- Joins a user's servo to the drive housing of a ball screw slide and closes the end of its channel.
- Datum: the screw's axis (right, up) and the housing's rear face.
- Housing: M4 threads, 8 deep, at (−26.5, ±16) and (−35.5, ±9); 4 mm dowels at (−35.5, ±18), standing 5 out.
- Servo: 60 square flange, 50 pilot, four M5 on a 70 circle at 45°, shaft 14 × 30. Peak torque 1.9 N m.
- Coupling: 32 across. The hub for the shaft lies 8.5 to 18.5 in front of the rear face; the shaft should fill it but not pass its inner end.
- Channel: from −71.5 to +30.5, ending 0.5 in front of the rear face. It must not locate the plate; nor must the machine's bed, 33 below.
- A load passes 34 above.
- A sensor lead leaves near (−55, −14) through an M12 × 1.5 gland with 12 of thread.
- Yearly need: 1,000.

Thickness comes from the shaft. With 12 mm of plate, 18 mm of shaft reach into the housing and end 0.5 mm inside the hub. A 10 mm plate would push the end 1.5 mm out of it.

I mill it from 6061-T6 plate. The 50 mm pilot, 4 mm deep, is cut in the same holding as the dowels' hole and slot, because the coupling sees any error between them. The slot runs along the line of the dowels, so their spacing can't bind. A 36 mm hole behind the pilot lets the coupling be drawn out through the plate.

The four M4 heads sink 6.5 mm, below the motor's flange, so the plate goes on before the motor. The motor's M5 threads run right through, and so does the gland's.

The outline is 106 mm wide, which covers the channel. It stops 0.5 mm above the bed and 4 mm below the passing load.

The model, in build123d:

```python
"""Motor plate.

The origin is the middle of the channel's width, on the machine's bed, in the housing's rear face.
The screw's axis is at x = SCREW_X, z = SCREW_Z. Seen from the housing, x runs right and z up; y runs to the motor.
"""

import math
from build123d import *

PITCH = {3: 0.5, 4: 0.7, 5: 0.8, 12: 1.5}
CLEARANCE = {3: 3.4, 4: 4.5, 5: 5.5}  # ISO 273, medium
COUNTERBORE = {3: 6.5, 4: 8, 5: 9.5}
DRILL_POINT = 140
RUN_OUT = 3  # pitches of drilled hole under a blind thread
BREAK = 0.3  # chamfer on small mouths and on edges
LEAD_IN = 0.5  # chamfer on seats, pilots and shaft ends
DOWEL_SLIP = 4.02
DOWEL_FLOAT = 1  # of each pair, one dowel meets a slot that is this much longer than wide
SCREW_X = 20.5
SCREW_Z = 33
MOTOR_PLATE_W, MOTOR_PLATE_H, MOTOR_PLATE_T, MOTOR_PLATE_R = 106, 63, 12, 1
PLATE_GAP = 0.5  # it seats on the housing alone, clear of the channel's end and of the machine's bed
PILOT_D, PILOT_DEPTH, MOTOR_CIRCLE, MOTOR_HOLE = 50, 4, 70, 36
PLATE_SCREWS = [(-6, 17), (-15, 24), (-15, 42), (-6, 49)]
PLATE_SINK = 6.5
PLATE_DOWELS = [(-15, 15), (-15, 51)]  # round hole, slot
GLAND_AT = (-34.5, 19)
GLAND_M = 12


def ring_of(x, y, d, angles):
    return [(x + d / 2 * math.cos(math.radians(a)), y + d / 2 * math.sin(math.radians(a))) for a in angles]


def mirrored(half):
    """A right half of corners, followed by its left half."""
    return [*half, *((-x, *rest) for x, *rest in reversed(half))]


MOTOR_SCREWS = ring_of(SCREW_X, SCREW_Z, MOTOR_CIRCLE, (45, 135, 225, 315))
MOTOR_PLATE_OUTLINE = mirrored([(MOTOR_PLATE_W / 2, PLATE_GAP, MOTOR_PLATE_R), (MOTOR_PLATE_W / 2, MOTOR_PLATE_H, MOTOR_PLATE_R)])
UNDER_PLANE = (Align.CENTER, Align.CENTER, Align.MAX)


def across(y):
    """The plane across the slide at y, with x and z as its axes. It faces the drive housing, toward -y."""
    return Plane.XZ.offset(-y)


def from_near(y, spots):
    return [Pos(x, y, z) * Rot(90, 0, 0) for x, z in spots]


def from_far(y, spots):
    return [Pos(x, y, z) * Rot(-90, 0, 0) for x, z in spots]


def outline(plane, corners):
    """A sketch through corners (u, v, radius)."""
    with BuildSketch(plane) as sketch:
        Polygon(*[corner[:2] for corner in corners], align=None)
        for u, v, radius in corners:
            if radius:
                fillet(sketch.vertices().sort_by_distance((u, v, 0))[0], radius)
    return sketch.sketch


def point_length(d):
    return d / 2 / math.tan(math.radians(DRILL_POINT / 2))


def drilled(d, depth):
    Hole(d / 2, depth)
    with Locations((0, 0, -depth)):
        Cone(0, d / 2, point_length(d), align=UNDER_PLANE, mode=Mode.SUBTRACT)


def bored(d, depth, lead_in=LEAD_IN):
    Hole(d / 2, depth)
    Cone(d / 2, d / 2 + lead_in, lead_in, align=UNDER_PLANE, mode=Mode.SUBTRACT)


def tapped(m, depth, blind=True, run_out=RUN_OUT):
    bored(m, depth, BREAK)
    if blind:
        drilled(m - PITCH[m], depth + run_out * PITCH[m])


def slot(plane, width):
    with BuildSketch(plane) as sketch:
        SlotCenterToCenter(DOWEL_FLOAT, width)
    return sketch.sketch


def slotted(plane, depth):
    """A dowel's slot under the plane, along its x, with a lead-in."""
    extrude(slot(plane, DOWEL_SLIP), -depth, mode=Mode.SUBTRACT)
    loft([slot(plane, DOWEL_SLIP + 2 * BREAK), slot(plane.offset(-BREAK), DOWEL_SLIP)], mode=Mode.SUBTRACT)


def counterbored(m, sink, depth):
    CounterBoreHole(CLEARANCE[m] / 2, COUNTERBORE[m] / 2, sink, depth)


with BuildPart() as plate:
    extrude(outline(across(0), MOTOR_PLATE_OUTLINE), MOTOR_PLATE_T, dir=(0, 1, 0))
    with Locations(from_far(MOTOR_PLATE_T, [(SCREW_X, SCREW_Z)])):
        bored(PILOT_D, PILOT_DEPTH)
        Hole(MOTOR_HOLE / 2, MOTOR_PLATE_T)
    with Locations(from_far(MOTOR_PLATE_T, MOTOR_SCREWS)):
        tapped(5, MOTOR_PLATE_T, blind=False)
    with Locations(from_far(MOTOR_PLATE_T, [GLAND_AT])):
        tapped(GLAND_M, MOTOR_PLATE_T, blind=False)
    with Locations(from_far(MOTOR_PLATE_T, PLATE_SCREWS)):
        counterbored(4, PLATE_SINK, MOTOR_PLATE_T)
    with Locations(from_near(0, PLATE_DOWELS[:1])):
        bored(DOWEL_SLIP, MOTOR_PLATE_T, BREAK)
    slotted(Plane(from_near(0, PLATE_DOWELS)[1] * Rot(0, 0, 90)), MOTOR_PLATE_T)

result = plate.part
```
